Design the plate that joins a machining head to the guides on a horizontal beam. Origin: centre of the guide blocks' common face; x along the beam, z up.

- Four blocks, 77.5 x 44 mm, at x ±42, z ±60, each with M5 threads 6 mm deep on 36 x 32 mm. One rail's blocks must align the plate.
- The drive-nut bracket meets the same plane: M5 at x ±12, z ±26.
- In front, the head has six M6 screws at x ±75, z 0 and ±70, and two 5 mm dowels at x 0, z ±60.
- Beam covers reach 14 mm forward, with lips 171 mm apart in height. The head is taller and must clear them by 20 mm.
- A bellows frame meets each end: M3 at z ±60, 20 mm forward.
- Worst load: 2,100 N vertical, 217 mm forward.
- The block and bracket screws are reached from the front before the head goes on, the bellows screws from the ends.
- 100 a year.

The plate must pass between the lips, so it is 168 mm high, with 1.5 mm to spare at top and bottom. At 170 mm long it covers the blocks. I mill it from 6061-T6, from both sides, then drill and tap the ends for the bellows.

It is 50 mm thick, which puts the head 36 mm in front of the covers. The depth also takes M6 threads 17 mm deep. In the worst load the head levers about the plate's edge, and the furthest two screws see roughly 870 N each.

The back is milled 3 mm down and leaves a 2 mm ledge along the top. The upper blocks lie against this ledge, which sets the plate parallel to the beam. The lower blocks stay free to follow their rail.

Block and bracket screws sit in deep counterbores, 15 and 19 mm, so M5 x 40 screws serve both. Two reamed holes take the head's dowels.

The part in CadQuery (millimetres):

```python
"""X carriage."""

import cadquery as cq

PITCH = {3: 0.5, 4: 0.7, 5: 0.8, 6: 1, 8: 1.25, 10: 1.5, 12: 1.75}
CLEAR = {3: 3.4, 4: 4.5, 5: 5.5, 6: 6.6, 8: 9, 10: 11, 12: 13.5}
COUNTERBORE = {3: 6.5, 4: 8, 5: 10, 6: 11, 8: 15, 10: 18}
LEAD_IN = 0.5  # chamfer at the mouth of each reamed or bored hole
DOWEL = 5
DOWEL_PRESS = 0.02
CARRY = 21
BLOCK_W, BLOCK_PITCH_X, BLOCK_PITCH_Y = 44, 36, 32
X_GAUGE = 120
X_BASE = 84
COVER_FRONT = -35
PLEAT_DEEP = 12
END_FRAME_EYE = 20
CARRIAGE_W, CARRIAGE_H, CARRIAGE_T = 170, 168, 50
BLOCK_SHOULDER = 3  # the carriage and the slide each lie against the blocks of one rail
BELLOWS_EYES = 120
BELLOWS_Y = CARRY + COVER_FRONT + 2 + PLEAT_DEEP - END_FRAME_EYE


def pair(span, middle=0):
    return (middle - span / 2, middle + span / 2)


def turned(profile):
    """A solid of revolution through (diameter, place along the axis)."""
    points = [(d / 2, along) for d, along in profile]
    return cq.Workplane("XZ").polyline(points).close().revolve(360, (0, 0, 0), (0, 1, 0)).val()


def tapped(m, depth):
    """The room of a blind tapped hole, with its drill point."""
    d = round(m - PITCH[m] + 0.01, 1)
    deep = depth + 3 * PITCH[m]
    return turned([(0, 0), (m, 0), (m, -depth), (d, -depth), (d, -deep), (0, -deep - 0.3 * d)])


def reamed(size, depth):
    """The room of a blind reamed hole, with its lead-in and drill point."""
    d = round(size - 0.2, 1)
    deep = depth + 1
    return turned([
        (0, 0), (size + 2 * LEAD_IN, 0), (size, -LEAD_IN), (size, -depth),
        (d, -depth), (d, -deep), (0, -deep - 0.3 * d),
    ])


base_thread = tapped(6, 17)
dowel_hole = reamed(DOWEL - DOWEL_PRESS, 9)
bellows_thread = tapped(3, 7)

front = cq.Workplane("XZ", origin=(0, -CARRIAGE_T, 0))
left = cq.Workplane("ZY", origin=(-CARRIAGE_W / 2, 0, 0))
right = cq.Workplane("YZ", origin=(CARRIAGE_W / 2, 0, 0))

block_screws = [
    (x, z)
    for block_x in pair(X_BASE)
    for block_z in pair(X_GAUGE)
    for x in pair(BLOCK_PITCH_X, block_x)
    for z in pair(BLOCK_PITCH_Y, block_z)
]

# the seat runs out at the bottom and both sides, and leaves the shoulder at the top
seat_top = (X_GAUGE + BLOCK_W) / 2
block_seat = (
    cq.Workplane("XY", origin=(0, 0, seat_top))
    .box(CARRIAGE_W + 8, BLOCK_SHOULDER + 1, -(-CARRIAGE_H / 2 - 4) + seat_top, centered=(True, False, False))
    .translate((0, 0, -CARRIAGE_H / 2 - 4 - seat_top))
)

carriage = (
    cq.Workplane("XY", origin=(0, -CARRIAGE_T, 0))
    .box(CARRIAGE_W, CARRIAGE_T + BLOCK_SHOULDER, CARRIAGE_H, centered=(True, False, True))
    .edges("|Y").fillet(3)
    .cut(block_seat)
    # guide blocks
    .copyWorkplane(front)
    .pushPoints(block_screws)
    .cboreHole(CLEAR[5], COUNTERBORE[5], 15, CARRIAGE_T)
    # nut bracket
    .copyWorkplane(front)
    .rarray(24, 52, 2, 2)
    .cboreHole(CLEAR[5], COUNTERBORE[5], 19, CARRIAGE_T)
    # base
    .copyWorkplane(front)
    .rarray(150, 70, 2, 3)
    .cutEach(lambda loc: base_thread.moved(loc), True)
    # dowels
    .copyWorkplane(front)
    .pushPoints([(0, z) for z in pair(X_GAUGE)])
    .cutEach(lambda loc: dowel_hole.moved(loc), True)
    # bellows
    .copyWorkplane(left)
    .pushPoints([(z, BELLOWS_Y) for z in pair(BELLOWS_EYES)])
    .cutEach(lambda loc: bellows_thread.moved(loc), True)
    .copyWorkplane(right)
    .pushPoints([(BELLOWS_Y, z) for z in pair(BELLOWS_EYES)])
    .cutEach(lambda loc: bellows_thread.moved(loc), True)
)

result = carriage
```
